- Bottom of the welded steel case round a hydraulic rock hammer. The hammer's working cell, about 1.3 t, stands on it through a rubber buffer.
- Datum: the tool's axis. The tool is 135 mm in diameter and slides through the plate.
- Outer faces of the case's walls: 200.5 mm to the front and to each side, 195.5 mm to the rear. The side walls' feet run on from 253 mm behind to 237 mm ahead.
- The buffer presses with about 65 kN. Blows into empty air add shocks.
- The underside meets broken rock.
- 40 needed a year.

Rock wears this plate from below while the cell hammers on it from above, so I make it thick and plain: 45 mm S355, cut to 508 × 440 mm. S355 rather than a hard wear steel, because all four walls are welded to it.

The plate stands 19.5 mm past the side walls and 8 to 10 mm past the ends of their feet. That gives the outside welds a ledge to lie on. The corners are rounded to 25 mm, so they catch less on rock.

The hole is 175 mm. It leaves 20 mm all round the tool, where grit can fall out again.

The model, in CadQuery:

```python
"""Sole plate. The tool's axis stands at x = 335, y = 0; x runs forward, and z up from the underside."""

import cadquery as cq

TOOL_AXIS = 335
SOLE_T = 45
SOLE = (72, 580, 220)
TOOL_BUSH_D = 175

rear, front, half = SOLE

result = (
    cq.Workplane("XY")
    .center((rear + front) / 2, 0)
    .rect(front - rear, 2 * half)
    .extrude(SOLE_T)
    .edges("|Z")
    .fillet(25)
    .cut(cq.Workplane("XY").center(TOOL_AXIS, 0).circle(TOOL_BUSH_D / 2).extrude(SOLE_T))
)
```
